This is a cross frame in the bottom of a drone's hull, just ahead of the front legs. It ties the leg beam to the skin and supports the battery tray.

All heights are below the hull's datum line. The ASA skin's inner face is 141 mm out at 58 mm down, 118 mm out at 100 mm, 87 mm out at 120 mm, and 130 mm down at the keel. A slot for the leg on each side leaves the frame's edge without skin from about 73 to 92 mm down. The tray's underside is at 58 mm. The aluminium leg beam, 164 mm long, lies against the frame's rear face from 83 to 65 mm down. Two nylon blocks for the tray's screws, 18 mm wide and 12 mm high, are bonded to the front face right under the tray, 84.5 mm to each side.

A hard landing puts 300 N on each of two feet; a second frame behind the beam takes half. The skin may reach 65 °C. Make 60 a year.

Half of two feet's load, 300 N, has to pass from the beam into the skin. A flat plate across the belly does that in shear, so the frame is routed from 2 mm ASA. It grows with the ASA skin it is bonded to.

Its outline follows the skin, and its top is cut straight just under the tray. The beam's whole side is bonded to it: 164 x 18 mm, which gives 300/2,952 = 0.1 MPa. The edge is bonded to the skin over about 150 mm a side, clear of the leg slots: 300/(2 x 150 x 2) = 0.5 MPa.

Heat loads the beam's bond more than a landing does. From 20 to 65 °C ASA grows (95 - 23) x 10^-6 x 45 = 0.324% more than aluminium, so the beam holds the plate back with 0.00324 x 2,000 = 6.5 MPa. The plate bears that, but the bond has to pass 6.5 x 2 = 13 N for each millimetre of height within a few millimetres of the beam's ends. That is several MPa, so it needs a toughened adhesive that keeps its strength at 65 °C.

Below the beam a window of 156 x 25 mm saves weight. It starts 8 mm under the beam, so the bond stays fully backed, and leaves about 14 mm of plate at the keel. The plate is solid from the beam up to the tray, where the two screw blocks need their faces. Corners of 10 mm radius suit the router and spread the stress.

The part in OpenSCAD (millimetres):

```openscad
// Front floor frame.

$fn = 96;

HULL_WALL = 1.0;
FRAME_T = 2.0;
BOND = 0.06;  // bond line on a face
DRAFT = 1.5;
NOSE_Z = 257;
HULL_PITCH = 3;
// station, half width, bottom, top, power above, power below, height of the widest line
HULL_ROWS = [
    [0, 42, -42, 42, 2, 2, 0],
    [25, 65, -60, 55, 2.3, 2.2, 0],
    [70, 91, -80, 69, 2.6, 2.5, 0],
    [150, 115, -101, 92, 2.9, 2.7, 0],
    [245, 133, -116, 123, 3.1, 2.9, 0],
    [395, 148, -131, 162, 3.1, 3, 0],
    [550, 154, -137, 187, 3.1, 3, 0],
    [700, 154, -140, 196, 2.9, 3, 0],
    [850, 152, -143, 190, 2.8, 3, 0],
    [1100, 143, -144, 168, 2.8, 3, 0],
    [1400, 124, -138, 140, 3, 3, 0],
    [1645, 104, -124, 115, 3.2, 3, 0],
    [1945, 77, -101, 80, 3.2, 3, -6],
    [2195, 50, -80, 37, 2.8, 2.8, -22],
    [2390, 33, -76, -13, 2.5, 3.2, -43],
    [2445, 27, -77, -26, 2.6, 3.4, -48],
    [2482, 20, -73, -37, 2.6, 3.4, -51],
];
LEG_T = 4.76;
LEG_W = 56;
FOOT_W = 32;
FOOT_R = 6;
LEG_R = 210;
LEG_ANGLE = 55;
LEG_STRAIGHT = 126;
LEG_STATION = 432;
BEAM_W = LEG_W + 1;
TRAY_H = -56;
TRAY_T = 2;
CURVE_STEPS = 24;  // facets between two points of a curve
eps = 0.01;

drop = LEG_R + LEG_T / 2 - (LEG_R - LEG_T / 2) * cos(LEG_ANGLE) + LEG_STRAIGHT * sin(LEG_ANGLE);
leg = drop - (NOSE_Z + (LEG_STATION - FOOT_W / 2 + FOOT_R) * sin(HULL_PITCH)) / cos(HULL_PITCH);
FRONT_FLOOR_S = LEG_STATION - (BEAM_W + FRAME_T + 2 * BOND) / 2;

module window(x0, x1, y0, y1, r) {
    offset(r = r) offset(delta = -r)
        translate([x0, y0]) square([x1 - x0, y1 - y0]);
}

function mean_rate(p, q) = p * q > 0 ? 2 * p * q / (p + q) : 0;

function row_slope(rates, k) =
    k == 0 ? rates[0]
    : k == len(rates) ? rates[k - 1]
    : mean_rate(rates[k - 1], rates[k]);

// A cubic from p to q that leaves with slope u and arrives with slope v.
function cubic(p, q, u, v, t) =
    pow(1 - t, 2) * ((1 + 2 * t) * p + t * u)
    + t * t * ((3 - 2 * t) * q + (t - 1) * v);

// The row at that station, on curves that pass through the given rows and never overshoot them.
function blend(rows, at) =
    let (
        passed = len([for (row = rows) if (row[0] <= at) row]),
        k = min(max(passed - 1, 0), len(rows) - 2),
        steps = [for (j = [0 : len(rows) - 2]) rows[j + 1][0] - rows[j][0]],
        t = (at - rows[k][0]) / steps[k]
    )
    [at, for (i = [1 : len(rows[0]) - 1])
        let (rates = [for (j = [0 : len(steps) - 1]) (rows[j + 1][i] - rows[j][i]) / steps[j]])
        cubic(rows[k][i], rows[k + 1][i],
              steps[k] * row_slope(rates, k), steps[k] * row_slope(rates, k + 1), t)];

// The row at that station of a body that lies `inset` inside the one that the rows describe.
function row_at(rows, at, inset = 0) =
    let (
        row = blend(rows, at),
        change = blend(rows, at + 0.5) - blend(rows, at - 0.5),
        inward = [0, -1, 1, -1, 0, 0, 0]
    )
    [for (i = [0 : len(row) - 1]) row[i] + inward[i] * inset * norm([1, change[i]])];

// Points at even steps along a quarter of a section, from its widest line to its keel.
function quarter(half, bottom, power, mid) =
    let (
        rise = mid - bottom,
        lean = min(tan(DRAFT) * rise, 0.3 * half),
        fine = [for (k = [0 : 200])
            let (r = pow(sin(k * 0.45), 2 / power), c = k < 200 ? pow(cos(k * 0.45), 2 / power) : 0)
            [(half - lean * r) * c, mid - rise * r]],
        run = [for (k = 0, s = 0; k <= 200;
                    k = k + 1, s = k <= 200 ? s + norm(fine[k] - fine[k - 1]) : s) s],
        xs = [for (k = [0 : 200]) [run[k], fine[k][0]]],
        ys = [for (k = [0 : 200]) [run[k], fine[k][1]]]
    )
    [for (k = [0 : 8])
        k == 0 ? fine[0]
        : k == 8 ? fine[200]
        : [lookup(run[200] * k / 8, xs), lookup(run[200] * k / 8, ys)]];

// Slopes of a smooth curve through evenly timed points, with its end slopes given.
function ratio(i) = i == 0 ? 0 : 1 / (4 - ratio(i - 1));
function partial_slope(p, start, i) =
    i == 0 ? start
    : (3 * (p[i + 1] - p[i - 1]) - partial_slope(p, start, i - 1)) * ratio(i);
function curve_slope(p, start, end, i) =
    i == len(p) - 1 ? end
    : partial_slope(p, start, i) - ratio(i) * curve_slope(p, start, end, i + 1);

function curve(points, start, end) =
    let (
        step = norm(points[1] - points[0]),
        u = start / norm(start) * step,
        v = end / norm(end) * step,
        last = len(points) - 1,
        slopes = [for (i = [0 : last]) curve_slope(points, u, v, i)]
    )
    [for (i = [0 : last - 1], j = [0 : CURVE_STEPS - 1])
        cubic(points[i], points[i + 1], slopes[i], slopes[i + 1], j / CURVE_STEPS),
     points[last]];

// The lower half of a section's outline, from its widest line round the keel and back.
function arch(half, bottom, power, mid) =
    let (side = quarter(half, bottom, power, mid), lean = tan(DRAFT))
    curve([each side, for (k = [7 : -1 : 0]) [-side[k][0], side[k][1]]],
          [-lean, -1], [-lean, 1]);

// The lower half of the hull's inside at a frame, drawn flat.
module frame_face(station, thickness, inset = HULL_WALL + BOND) {
    a = row_at(HULL_ROWS, station - thickness / 2, inset);
    b = row_at(HULL_ROWS, station + thickness / 2, inset);
    row = row_at(HULL_ROWS, station);
    polygon(arch(min(a[1], b[1]), max(a[2], b[2]), row[5], row[6]));
}

module floor_frame() {
    linear_extrude(height = FRAME_T, center = true)
        difference() {
            frame_face(FRONT_FLOOR_S, FRAME_T);
            // open above the tray's underside
            translate([-200, TRAY_H - TRAY_T - BOND])
                square([400, 200 + eps]);
            window(-78, 78, -116, leg - 8, 10);
        }
}

floor_frame();
```
